Design the stationary housing for a top roller's bearings on a tracked undercarriage; 800 are wanted yearly.

All distances are from the roller's middle, along its axis. Two 6004 bearings (20 x 42 x 12 mm) sit from 28 to 40 mm on each side. A lip seal 30 x 42 x 7 mm follows each, from 40.5 to 47.5 mm. The axle turns with the inner rings clamped to it, and is 25 mm thick between them. It needs about 0.6 mm of end float in all.

A steel post 20 mm thick holds the housing from below at its middle, and its cradle will be cut to suit. The roller discs have recesses of 53 mm diameter, from 42 to 50 mm, which turn round the housing's ends. Guide horns of the track pass 27 mm above the axis. Load is about 0.2 kN, in mud and water.

The discs' recesses and the passing horns leave room for little more than 50 mm of diameter, so I take 50. That leaves a 4 mm wall round the 42 mm seats, ample for 0.2 kN.

I bore it from S355 tube, which welds readily to the post. Each end has one straight 42 mm bore, H7, for bearing and seal together. It runs in to a shoulder at 27.7 mm from the middle. That is 0.3 mm short of the bearing on each side, and gives the 0.6 mm float.

Between the shoulders the bore narrows to 36 mm. The thicker 7 mm wall there takes the weld, and the 25 mm axle clears it by 5.5 mm. The seats begin 17.7 mm from the post's faces, which keeps them away from the weld's heat. The housing is 96 mm long, so it covers both seals and enters the recesses by 6 mm. Chamfers of 0.5 mm lead the seals in.

The model, in FreeCAD:

```python
"""Roller housing."""

import math

import FreeCAD as App
import Part
from FreeCAD import Vector

B6004 = (20, 42, 12)
END_FLOAT = 0.3  # between each outer ring and its shoulder, where the axle clamps both inner rings
ROLLER_HOUSING_D = 50
ROLLER_HOUSING_END = 48
ROLLER_BEARING_AT = 28


def chamfered(points):
    """The outline with its chamfers cut."""
    out = []
    for before, p, after in zip(points[-1:] + points, points, points[1:] + points[:1]):
        if len(p) > 2:
            out += [tuple(p[i] + (q[i] - p[i]) * p[2] / math.dist(p[:2], q[:2]) for i in (0, 1)) for q in (before, after)]
        else:
            out.append(p)
    return out


def half_section(profile):
    points = [Vector(x, 0, z) for x, z in chamfered(profile)]
    return Part.Face(Part.makePolygon(points + points[:1]))


def both_ends(half):
    """A profile that is the same at both ends, from its upper half."""
    return half + [(p[0], -p[1], *p[2:]) for p in reversed(half)]


ROLLER_HOUSING = both_ends([
    (ROLLER_HOUSING_D / 2, ROLLER_HOUSING_END, 0.5),
    (B6004[1] / 2, ROLLER_HOUSING_END, 0.5),
    (B6004[1] / 2, ROLLER_BEARING_AT - END_FLOAT),
    (18, ROLLER_BEARING_AT - END_FLOAT),
])

housing = half_section(ROLLER_HOUSING).revolve(Vector(0, 0, 0), Vector(0, 0, 1), 360)

result = housing
Part.show(result)
```
